Should a live wire touch the steel can of a 24 V valve coil, this contact leads the current to the earth terminal of an EN 175301-803 form A plug, whose fork takes a blade 6.3 mm wide and 0.8 mm thick. With the connector's top face as datum, the blade stands 11 mm above it; 7.6 mm below it lies a flat seat on the can, 8 mm long, with a 2.5 mm hole that breaks into the winding's room 2.96 mm further down on its centre line. Moulding compound later fills the space between seat and datum and must hold the blade when the plug is pulled off; the contact to the can has to exist before that, and nothing may project into the winding's room. Yearly need: 20,000.

One flat piece does it all, so I blank it from 0.8 mm brass sheet and tin it for a lasting contact with the fork.

- **Tang:** 2.45 mm wide and 0.8 mm thick, it measures 2.58 mm across its corners. Pressed into the 2.5 mm hole, the sharp brass corners flatten hard against the steel and make the earth contact before any compound flows. At 2.8 mm long, it stops short of the winding's room.
- **Shoulders:** the full 6.3 mm width rests on the can's flat seat. This sets the height, so the blade stands 11 mm above the connector without a gauge.
- **Hole:** 2 mm across, 2.5 mm below the connector's face. Compound flows through it and keys the blade against the pull of the plug. It leaves 2.15 mm of brass on each side, well over the sheet's thickness, so it punches cleanly.
- **Tip:** 1 mm corners are cut off to lead it into the plug.

The model, in build123d:

```python
"""Earth blade."""

from build123d import *

EDGE = 0.5
CAN_D = 63
SPOT_DEEP = 1.6
BASE_TOP = 37.5
BLADE_W = 6.3
BLADE_T = 0.8
BLADE_UP = 11
BLADE_TIP = 1
KEY_D = 2
KEY_DOWN = 2.5
EARTH_DOWN, TANG_W, TANG_L = BASE_TOP - CAN_D / 2 + SPOT_DEEP, 2.45, 2.8  # the tang's corners wedge in the can's hole
CUT = Mode.SUBTRACT


def both_sides(half):
    """A closed outline from its right half."""
    return half + [(-x, *rest) for x, *rest in reversed(half)]


BLADE_TOP = [(BLADE_W / 2, BLADE_UP - BLADE_TIP), (BLADE_W / 2 - BLADE_TIP, BLADE_UP)]
EARTH_OUTLINE = both_sides([(TANG_W / 2 - 0.3, -EARTH_DOWN - TANG_L), (TANG_W / 2, EDGE - EARTH_DOWN - TANG_L), (TANG_W / 2, -EARTH_DOWN),
                            (BLADE_W / 2, -EARTH_DOWN), *BLADE_TOP])
outline = EARTH_OUTLINE

with BuildPart() as part:
    with BuildSketch():
        Polygon(*outline, align=None)
        with Locations((0, -KEY_DOWN)):
            Circle(KEY_D / 2, mode=CUT)  # keys it in the casing
    extrude(amount=BLADE_T / 2, both=True)

result = part.part
```
